- Backs the front of a robot's thin plastic deck cover, so that a person can sit anywhere on it: 700 N, without lasting damage.
- Datum: top of the deck plate, midway between the wheels; X forward, Y left.
- The cover's underside is flat at 110 mm. It then falls at 15° on three sides, beyond creases from (168, ±340) to (334, ±182) and straight across at X 334. The slopes run about 145 mm out to the rim.
- A tower passes through an opening with corners at (150, ±180) and (270, ±100). Keep clear of it.
- Support: M6 standoffs on the deck plate at (195, ±283), (302, ±181) and (185, ±190), of any length.
- The cover's own 10 mm hexagon standoffs pass through at (150, ±205) and (285, ±150).
- Indoors. 20 a year.

The sitter's weight has to leave the plastic directly, so the support must follow both the flat and the slopes. One 5 mm aluminium plate with three flaps folded down by 15° does this without joints. It is laser-cut, folded and anodised. I take 5052-H32 because it bends without cracking; the inside radius is 5 mm.

The flaps reach 128 mm from their creases, nearly to the rim, and 3 mm reliefs separate them at the corners. From there the gaps widen to 103 mm at the flaps' edges, and nothing backs the plastic in them: there the plate as drawn misses the brief. The flaps have rounded windows of 44 × 64 mm, five in front and one at each side. A side flap bends most at its crease, which is 200 mm long. With 700 N at the flap's edge, 124 mm away, the stress is 104 MPa, against a yield of about 190.

To back the corners, the flaps' ends must slant outward by 22°, beside the cover's corner ridges, which keeps the gaps under 10 mm. The windows must go, since they would weaken the longer tips. 700 N at a side flap's new tip then acts 136 mm from the weakest section, which is 167 mm long: 137 MPa.

Six countersunk M6 holes keep the screw heads below the cover. Four 14 mm holes let the cover's standoffs through. The inner edge stays 4 mm clear of the opening. Sag at the corners is to be tested.

The model, in CadQuery:

```python
"""Brow plate. Z = 0 is its underside, 105 mm above the brief's datum."""

import math
import cadquery as cq

SIDES = (1, -1)  # left, right
CLEAR = {2: 2.4, 3: 3.4, 4: 4.5, 5: 5.5, 6: 6.6, 8: 9, 10: 11, 12: 13.5}  # clearance holes


def both(*points):
    """Each (x, y) on the left, then on the right."""
    return [(x, s * y) for s in SIDES for x, y in points]


def closed(half):
    """A symmetric outline from its left half."""
    return [*half, *[(x, -y) for x, y in reversed(half)]]


def tan(degrees):
    return math.tan(math.radians(degrees))


TUB_Z = 315
TUB_H = 200
WALL = 3
DRAFT = 3
DECK_Z, DECK_PLATE_T, DECK_TOP, DECK_BROW = TUB_Z + TUB_H, 5, 633, 594
DECK_PLAN = closed([(-476, 232), (-351, 367), (357, 367), (484, 246)])
DECK_SLOPE = 15
DECK_OPENING = closed([(-260, 180), (150, 180), (270, 100)])
CLEAT_POSTS, DECK_SCREWS = both((-190, 205), (150, 205)), both((-20, 205), (285, 150))
DECK_POSTS = CLEAT_POSTS + DECK_SCREWS
LEDGE_SINK = 14
BROW_POSTS, BROW_REAR, BROW_SIDE, BROW_FLAP, BROW_CORNER, BROW_RELIEF = both((195, 283), (302, 181), (185, 190)), 130, 340, 128, 200, 3
BROW_WINDOW = (44, 64, 15)
POST_HOLE = 14


def beside(line, distance):
    """The open line moved to its left."""
    ways = [(cq.Vector(*b) - cq.Vector(*a)).normalized() for a, b in zip(line, line[1:])]
    moved = []
    for corner, before, after in zip(line, [ways[0], *ways], [*ways, ways[-1]]):
        mitre = (before + after) * (1 / (1 + before.dot(after)))
        moved.append((corner[0] - mitre.y * distance, corner[1] + mitre.x * distance))
    return moved


def knee(plane, length):
    """The bend from the plate into a flap; the inside radius is one thickness."""
    t = DECK_PLATE_T
    s, c = math.sin(math.radians(DECK_SLOPE)), math.cos(math.radians(DECK_SLOPE))
    x, y = -1.5 * t * tan(DECK_SLOPE / 2), -1.5 * t  # centre of the bend
    return (
        cq.Workplane(plane)
        .moveTo(-BROW_RELIEF - 1, -t / 2)
        .lineTo(-BROW_RELIEF - 1, t / 2)
        .lineTo(x, t / 2)
        .tangentArcPoint((x + 2 * t * s, y + 2 * t * c), relative=False)
        .lineTo(2 * t * c + t / 2 * s, -2 * t * s + t / 2 * c)
        .lineTo(2 * t * c - t / 2 * s, -2 * t * s - t / 2 * c)
        .lineTo(x + t * s, y + t * c)
        .tangentArcPoint((x, -t / 2), relative=False)
        .close()
        .extrude(length)
    )


def brow_flap(start, way, corners, windows):
    """Folded down along `way` to lie under a slope of the cover; corners and windows lie along the crease and out from it."""
    outward, slope, t = cq.Vector(-way.y, way.x, 0), math.radians(DECK_SLOPE), DECK_PLATE_T
    origin = cq.Vector(*start, t / 2)
    bend = knee(cq.Plane(origin, outward, way), corners[1][0])
    face = cq.Plane(origin, way, outward * math.sin(slope) + cq.Vector(0, 0, math.cos(slope)))
    sheet = cq.Workplane(face).polyline(corners).close().extrude(t / 2, both=True)
    width, height, radius = BROW_WINDOW
    panels = (
        cq.Sketch()
        .push([(u, BROW_FLAP - 48) for u in windows])
        .rect(width, height)
        .reset()
        .vertices()
        .fillet(radius)
    )
    return bend.union(sheet).cut(cq.Workplane(face).placeSketch(panels).extrude(t, both=True))


def brow_blank():
    inset = (DECK_BROW - DECK_Z) * tan(DRAFT) + (DECK_TOP - DECK_BROW) / tan(DECK_SLOPE) + (WALL + DECK_PLATE_T / 2) * tan(DECK_SLOPE / 2)
    (far, hip, *_), (_, root, *_) = (beside(DECK_PLAN[2:6], -inset - more) for more in (0, BROW_RELIEF))
    way = (cq.Vector(*hip) - cq.Vector(*far)).normalized()
    start = cq.Vector(*hip) - way * (BROW_CORNER + BROW_RELIEF)
    side = cq.Vector(*root) + way * ((BROW_SIDE - root[1]) / way.y)
    inner, front, t = beside(DECK_OPENING[:4], 4)[1:3], 2 * (hip[1] - BROW_RELIEF), DECK_PLATE_T
    corner_flap = brow_flap((start.x, start.y), way, [(0, t), (BROW_CORNER, t), (BROW_CORNER, BROW_FLAP), (98, BROW_FLAP), (0, 32)], [140])
    front_flap = brow_flap((hip[0], front / 2), cq.Vector(0, -1, 0), [(0, t), (front, t), (front, BROW_FLAP), (0, BROW_FLAP)], [front / 2 + 64 * k for k in range(-2, 3)])
    return (
        cq.Workplane("XY")
        .polyline(closed([*inner[::-1], (BROW_REAR, inner[0][1]), (BROW_REAR, BROW_SIDE), (side.x, side.y), root]))
        .close()
        .extrude(t)
        .pushPoints([post for post in DECK_POSTS if post[0] > BROW_REAR])
        .circle(POST_HOLE / 2)
        .cutBlind(t)
        .union(corner_flap)
        .union(corner_flap.mirror("XZ"))
        .union(front_flap)
    )


def make_brow_plate():
    """Backs the deck cover's front and its three slopes, and bears whoever sits there"""
    return (
        brow_blank()
        .copyWorkplane(cq.Workplane("XY", origin=(0, 0, DECK_PLATE_T)))
        .pushPoints(BROW_POSTS)
        .cskHole(CLEAR[6], LEDGE_SINK, 90)
    )


result = make_brow_plate()
```
